This part carries the foot of a child's exoskeleton and swings ±20° about the ankle's axis; it must be stopped within 3° beyond that, with no gap for a finger. Along the axis from the joint's centre, a servo horn (20 mm disc, four M3 threads on a 14 mm circle) faces outward at −26 mm, and a 7 mm hexagon standoff ends at 39 mm, where an M4 screw holds a 4 × 13 × 5 ball bearing. A 5 mm pin from the servo's holder stands 19 mm from the axis, 56° back from upright, and ends 3.5 mm beyond the horn's face; it is driven in last, from outside. Holder and lead stay within 32 mm of the axis below it. The foot's bar lies 46 mm below the axis, with a 16.2 mm centring hole and M4 clearance holes 24 mm to each side. The servo stalls at 3.9 N m, and a step on the foot puts up to 200 N on either support. Four a year.

I make a U that holds the foot from both sides, printed in PETG. It is printed on its side, so that the layers run round the U and the cheeks don't bend them apart.

The cheeks are 7 mm thick. The base starts 36 mm below the axis, 4 mm clear of the holder, and is 10 mm thick, enough for M4 heat-set inserts in holes 7.5 mm deep. Webs of 8 mm fill the inner corners, and a 15.9 mm spigot centres the foot's bar.

A half ring round the horn centres the fork, yet lets it slide on from below. A groove in the other cheek passes the standoff. The bearing's seat is bored for a press fit.

The pin runs in a blind groove, 6 mm wide and 4 deep, inside the horn's cheek, and stops the fork at 22°. At stall it bears 3.9 / 0.019 = 205 N, or 12 MPa on 5 × 3.5 mm. A 5.8 mm hole lets the pin in from outside.

The model, in CadQuery:

```python
"""Ankle fork."""

import math
import cadquery as cq

M3_HOLE = 3.4
INSERT_HOLE, INSERT_DEPTH = 5, 7.5  # M4 x 6 heat-set insert
PIN_D = 5
LEAD_IN = 0.6
RANGE = (-20, 20)
STANDARD = {"up": 10, "horn": 20, "circle": 14, "screws": 4}
HORN_UP = 7
JOINT_HALF = 14  # half the depth of the fork, and from the axis to the holder's front
SEAT_X = -9
FLANGE_BOLT = 24
PILOT_D, PILOT_H = 15.9, 2.5
CHEEK, CHEEK_TOP, CHEEK_CUT, WEB, FOLD_CUT = 7, 33, 8, 8, 5.5
IDLER_X = 24
IDLER_L = 15
IDLER_WAY = 9
BEARING_D = 13
BEARING_W = 5
BEARING_LIP = 10.5
BEARING_PRESS = 0.08
HORN_X = SEAT_X - STANDARD["up"] - HORN_UP
FORK_X1 = IDLER_X + IDLER_L + BEARING_W
FORK_IN, FORK_OUT = 36, 46  # from the axis to the base's two faces
HORN_ACCESS = 7
CRADLE_D, CRADLE_H, CRADLE_PLAY = 25, 1.5, 0.2  # the half ring that centres a fork on its horn
STOP_R, STOP_HIGH, STOP_PLAY = 19, 56, 2  # the pin's circle, its hole in degrees from z, and degrees beyond each end of the range
GROOVE_W = 6
GROOVE_DEEP = 4
GROOVE_RIM = 2
PIN_WAY = 5.8


def across(x):
    """A workplane at x that looks along the joint's axis."""
    return cq.Workplane("YZ", origin=(x, 0, 0))


def polar(radius, degrees, along=0):
    """A point on a circle about the axis, moved along the tangent if wanted."""
    a = math.radians(degrees)
    return (radius * math.cos(a) - along * math.sin(a), radius * math.sin(a) + along * math.cos(a))


def stop_groove():
    """The pin meets its two ends just beyond the joint's range."""
    low, high = sorted(STOP_HIGH - angle for angle in RANGE)
    beyond = STOP_PLAY - math.degrees((GROOVE_W - PIN_D) / 2 / STOP_R)
    start, end = 90 - high - beyond, 90 - low + beyond
    middle = (start + end) / 2
    r_in, r_out = STOP_R - GROOVE_W / 2, STOP_R + GROOVE_W / 2
    return (
        across(HORN_X)
        .moveTo(*polar(r_out, start))
        .threePointArc(polar(r_out, middle), polar(r_out, end))
        .threePointArc(polar(STOP_R, end, GROOVE_W / 2), polar(r_in, end))
        .threePointArc(polar(r_in, middle), polar(r_in, start))
        .threePointArc(polar(STOP_R, start, -GROOVE_W / 2), polar(r_out, start))
        .close()
        .extrude(-GROOVE_DEEP)
    )


outer, inner = HORN_X - CHEEK, FORK_X1 - CHEEK

# The U of the fork
fork = (
    cq.Workplane("XZ")
    .polyline([(outer, CHEEK_TOP), (outer, -FORK_OUT), (FORK_X1, -FORK_OUT), (FORK_X1, CHEEK_TOP), (inner, CHEEK_TOP), (inner, WEB - FORK_IN),
               (inner - WEB, -FORK_IN), (HORN_X + WEB, -FORK_IN), (HORN_X, WEB - FORK_IN), (HORN_X, CHEEK_TOP)])
    .close()
    .extrude(JOINT_HALF, both=True)
    .edges("|X and >Z").chamfer(CHEEK_CUT)
    .edges("|Y and <Z").chamfer(3)
)
for s in (-1, 1):  # lets the base fold up to the holder
    fork = fork.cut(
        across(HORN_X)
        .polyline([(s * JOINT_HALF, -FORK_IN - FOLD_CUT), (s * JOINT_HALF, WEB - FORK_IN), (s * (JOINT_HALF - FOLD_CUT - WEB), WEB - FORK_IN)])
        .close()
        .extrude(inner - HORN_X)
    )

# The stop's groove and its pin
rim = STOP_R + GROOVE_W / 2 + GROOVE_RIM
fork = fork.union(across(outer).moveTo(0, -rim).threePointArc((rim, 0), (0, rim)).close().extrude(CHEEK))
fork = fork.cut(stop_groove())
fork = fork.cut(across(outer).moveTo(*polar(STOP_R, 90 - STOP_HIGH)).circle(PIN_WAY / 2).extrude(CHEEK))  # the pin is driven in through it

# The horn's cradle, access and screws
r_cradle, r_horn = CRADLE_D / 2, (STANDARD["horn"] + CRADLE_PLAY) / 2
fork = fork.union(
    across(HORN_X)
    .moveTo(-r_cradle, 0)
    .threePointArc((0, -r_cradle), (r_cradle, 0))
    .lineTo(r_horn, 0)
    .threePointArc((0, -r_horn), (-r_horn, 0))
    .close()
    .extrude(CRADLE_H)
)
fork = fork.cut(across(outer).circle(HORN_ACCESS / 2).extrude(CHEEK))
fork = fork.cut(
    across(outer)
    .polarArray(STANDARD["circle"] / 2, 180 / STANDARD["screws"], 360, STANDARD["screws"])
    .circle(M3_HOLE / 2)
    .extrude(CHEEK)
)

# The idler's way in and its bearing seat
bearing_r = (BEARING_D - BEARING_PRESS) / 2
fork = (
    fork
    .cut(across(inner).center(0, CHEEK_TOP).rect(IDLER_WAY, 2 * CHEEK_TOP).extrude(CHEEK - BEARING_W + 0.3)
         .intersect(cq.Workplane("XY").box(200, 200, 100, centered=(True, True, False))))
    .cut(across(FORK_X1).circle(bearing_r).extrude(-BEARING_W))
    .cut(cq.Workplane(obj=cq.Solid.makeCone(bearing_r + LEAD_IN, bearing_r, LEAD_IN, cq.Vector(FORK_X1, 0, 0), cq.Vector(-1, 0, 0))))
    .cut(across(FORK_X1).circle(BEARING_LIP / 2).extrude(-CHEEK))
)

# The spigot that centres the flange, and the flange's inserts
pilot = cq.Solid.makeCone(PILOT_D / 2, PILOT_D / 2 - PILOT_H + LEAD_IN, PILOT_H, cq.Vector(0, 0, -FORK_OUT), cq.Vector(0, 0, -1))
fork = fork.union(cq.Workplane(obj=pilot))
fork = fork.cut(
    cq.Workplane("XY", origin=(0, 0, -FORK_OUT))
    .pushPoints([(-FLANGE_BOLT, 0), (FLANGE_BOLT, 0)])
    .circle(INSERT_HOLE / 2)
    .extrude(INSERT_DEPTH)
)

result = fork
```
